Two limit switches end the travel of a tilting table, and each needs something to press it. The part rides on the flat side face of a gear rim of C45 steel, centred on a 627 mm radius; the plain land there runs from 610 to 645 mm. The switch has a 12 mm roller on a plunger that points square at the rim. When free, the roller's tip is 6 mm from the face. The contact opens after 2 mm of stroke, and the plunger bottoms at 6. The rim passes at 25 mm/s, in both directions. If the switch fails to stop it, the rim runs 22 mm further to a solid stop, and the switch must stay pressed all that way. Greasy, with spatter. 50 a year.

The height follows from the switch. A block 10 mm high presses the roller 4 mm: twice what opens the contact, and 2 mm short of bottoming.

The top has a 40 mm flat. The rim can overrun by 22 mm, so the roller is still on the flat when the solid stop is reached, and the contact cannot close again. At each end a ramp of about 30 degrees lifts the roller without pushing hard on the side of its plunger. The ramps begin 2 mm above the rim, which leaves a blunt edge to weld to. That makes the block 68 mm long, and the same from both directions.

It is 20 mm wide, so it fits the 35 mm land with room for a weld bead on both sides. The roller's load is small, so S235 will do. I cut the profile by laser from 20 mm plate, which makes ramps and flat in one pass; it is then welded on and painted. C45 hardens and may crack beside a cold weld, so the rim is preheated to 200 to 250 °C, welded with a low-hydrogen filler and left to cool slowly.

The model, in CadQuery:

```python
"""Striker. x runs along the rim, y out from its face, and z away from its centre; z = 0 lies at a radius of 617, so the block's middle is at 627."""

import cadquery as cq

STRIKER, STRIKER_RAMP = (68, 10, 20, 40), 2  # length, height, width, flat; the height at which its 30 degree ramps begin

length, height, width, flat = STRIKER

result = (
    cq.Workplane("XY")
    .polyline([
        (-length / 2, 0),
        (length / 2, 0),
        (length / 2, STRIKER_RAMP),
        (flat / 2, height),
        (-flat / 2, height),
        (-length / 2, STRIKER_RAMP),
    ])
    .close()
    .extrude(width)
)
```
